- The fixed core of a drone's outrunner motor: it carries the stator and both shaft bearings.
- Datum: top of the mounting plate. The plate is 1.5 mm thick and has four holes for M3 x 6 screws on a 25 mm circle.
- Stator: 19 mm bore, 10 mm thick, underside at 8.2 mm, bonded on. Its coils hang down to 6.4 mm from 16.1 mm radius outward.
- Bearings 6 x 15 x 5 mm: undersides at 3 and 15 mm.
- The rotor's bell turns above 20.5 mm.
- A clip 11 mm across goes onto the shaft at 1.8 to 2.5 mm, after the bearings are in.
- Thrust of 27 N pulls the shaft upward through that clip and the lower bearing. Peak torque is 0.6 N m, at up to 6,200 rpm.
- Outdoors, dry. 2,000 a year.

The two bearings must share one axis with the stator, or the air gap varies. I therefore turn the stem and both bearing seats in one chucking, from 6061.

The seats are 14.99 mm, a light press. Between them a land of 13.4 mm bore forms a shoulder for each bearing. The lower one passes the 27 N of thrust up into it.

The stem is 18.96 mm across for the bonded stator, which leaves about 2 mm of wall round the bearings. Peak torque puts only about 0.1 MPa on the bond. A 21 mm step sets the stator's height, and the stem ends at 20 mm, below the bell.

The foot is 32 mm across and 6 mm thick, just inside and under the coils, with four M3 threads. A slot 11.6 mm wide and 2.8 mm high, milled in from one side, lets the clip slide onto the shaft. It ends 0.2 mm below the bearing.

The part in CadQuery (millimetres):

```python
"""Motor base."""

import math
import cadquery as cq


def sin(degrees):
    return math.sin(math.radians(degrees))


def cos(degrees):
    return math.cos(math.radians(degrees))


def turned(point, degrees):
    return (point[0] * cos(degrees) - point[1] * sin(degrees), point[0] * sin(degrees) + point[1] * cos(degrees))


LEAD_IN = 0.3
GLUE_PLAY = 0.04
MOTOR_SCREWS = [turned((12.5, 0), a) for a in (45, 135, 225, 315)]  # M3 on a 25 mm circle
FOOT_D, FOOT_T = 32, 6
STATOR_BORE = 19
STATOR_Z = 8.2
STATOR_SEAT_D = 21
BEARING, BEARING_Z, BASE_BORE = (6, 8.9, 15, 5), (3, 15), 13.4  # 696: bore, inner ring, outside, width
BASE_H = BEARING_Z[1] + BEARING[3]
CLIP_SLOT_W, CLIP_SLOT_H = 11.6, 2.8  # the clip slides in sideways through the foot
RING_PRESS = 0.01


def spun(profile):
    """A body of revolution about z, from its (radius, z) outline."""
    return cq.Workplane("XZ").polyline(profile).close().revolve(360, (0, 0), (0, 1))


def base_outside():
    foot, seat, stem = FOOT_D / 2, STATOR_SEAT_D / 2, (STATOR_BORE - GLUE_PLAY) / 2
    return [(foot - LEAD_IN, 0), (foot, LEAD_IN), (foot, FOOT_T - LEAD_IN), (foot - LEAD_IN, FOOT_T), (seat, FOOT_T), (seat, STATOR_Z), (stem, STATOR_Z), (stem, BASE_H - 0.5), (stem - 0.5, BASE_H)]


def base_inside():
    seat, land, lower = (BEARING[2] - RING_PRESS) / 2, BASE_BORE / 2, BEARING_Z[0] + BEARING[3]
    return [(seat + LEAD_IN, BASE_H), (seat, BASE_H - LEAD_IN), (seat, BEARING_Z[1]), (land, BEARING_Z[1]), (land, lower), (seat, lower), (seat, LEAD_IN), (seat + LEAD_IN, 0)]


clip_slot = cq.Workplane("XY", origin=(-FOOT_D / 2, 0, 0)).box(FOOT_D, CLIP_SLOT_W, CLIP_SLOT_H, centered=(True, True, False))
screw_holes = cq.Workplane("XY").pushPoints(MOTOR_SCREWS).circle(3 / 2).extrude(FOOT_T)

result = spun(base_outside() + base_inside()).cut(clip_slot).cut(screw_holes)
```
